Stacked 150 mm long, these sheets form the core of an eight-pole, three-phase servo motor that runs at 2000 rpm, or 133 Hz, with 3.5 mWb a pole. About the motor's axis, a rotor 98.4 mm across turns inside, and an aluminium housing with a 190 mm bore (0/-0.046) is shrunk on outside and clocked by a key 5 mm wide and 3 mm high, half sunk at the bottom; twelve coils, each of eleven turns of eight 1.25 mm wires, span three slots and are wound in place, one of them centred on the grommet for the leads, which lies 45 degrees round from the key. The stack carries 108 N m and must be joined into one block without anything standing beyond its outside; 120,000 sheets are needed a year.

At 133 Hz thin silicon steel keeps eddy losses down, and I use M400-50A, 0.5 mm thick. 120,000 a year pays for a progressive die.

Eight poles and three phases give 24 slots. Parallel teeth 7.2 mm wide keep the flux even along their length: the busiest tooth carries half a pole's flux, 1.75 mWb through 7.2 x 150 mm, or 1.6 T. The 18 mm yoke sees only 0.65 T. Each slot has about 240 mm² for 108 mm² of copper, and its 3 mm mouth lets the wires in.

The 100 mm bore leaves 0.8 mm round the rotor. The outside is 190.1 mm, +0.125/0, so the shrink fit is at least 0.10 mm tight, and die wear stays on the tight side. Four grooves of 2 mm radius on the diagonals keep the weld seams below the surface. A notch 1.5 mm deep takes the key.

CAD program (CadQuery, mm):

```python
"""Stator lamination."""

import math
import cadquery as cq

STATOR_GRIP = 0.1  # the least; shrunk on over retaining compound rated to 175 C, which holds the core once the housing has grown hot
POWER_LEAD_ANGLE = 315
CORE_D = 190
CORE_BORE = 100
LAMINATION_T = 0.5
SLOTS, TOOTH_W, SLOT_MOUTH, TIP_H, SLOT_NECK, SLOT_END, SLOT_R = 24, 7.2, 3, 1, 51.8, 77, 2
WELDS, WELD_GROOVE_R = 4, 2
STATOR_KEY = (5, 3, 40)
SLOT_ANGLE = 360 / SLOTS


def slope(angle):
    return math.tan(math.radians(angle))


def slot_half_width(radius):
    """The teeth have parallel sides."""
    return radius * slope(SLOT_ANGLE / 2) - TOOTH_W / 2 / math.cos(math.radians(SLOT_ANGLE / 2))


def slot_cutter():
    """A slot along +x, from inside the bore to its end."""
    tip = CORE_BORE / 2 + TIP_H
    side = [
        (CORE_BORE / 2 - 1, SLOT_MOUTH / 2),
        (tip, SLOT_MOUTH / 2),
        (SLOT_NECK, slot_half_width(SLOT_NECK)),
        (SLOT_END, slot_half_width(SLOT_END)),
    ]
    return (
        cq.Workplane("XY")
        .polyline([(r, -w) for r, w in side] + side[::-1])
        .close()
        .extrude(LAMINATION_T)
        .edges("|Z and >X")
        .fillet(SLOT_R)
    )


FIRST_SLOT = POWER_LEAD_ANGLE % SLOT_ANGLE - SLOT_ANGLE / 2  # a coil's head lies centred on the leads' grommet

slot, r = slot_cutter().val(), (CORE_D + STATOR_GRIP) / 2
slots = (
    cq.Workplane("XY")
    .polarArray(0, FIRST_SLOT, 360, SLOTS)
    .eachpoint(lambda loc: slot.moved(loc))
)

result = (
    cq.Workplane("XY")
    .circle(r)
    .circle(CORE_BORE / 2)
    .extrude(LAMINATION_T)
    .cut(slots)
    .polarArray(r, 45, 360, WELDS)
    .circle(WELD_GROOVE_R)
    .cutThruAll()
    .pushPoints([(0, -CORE_D / 2)])
    .rect(*STATOR_KEY[:2])
    .cutThruAll()
)
```
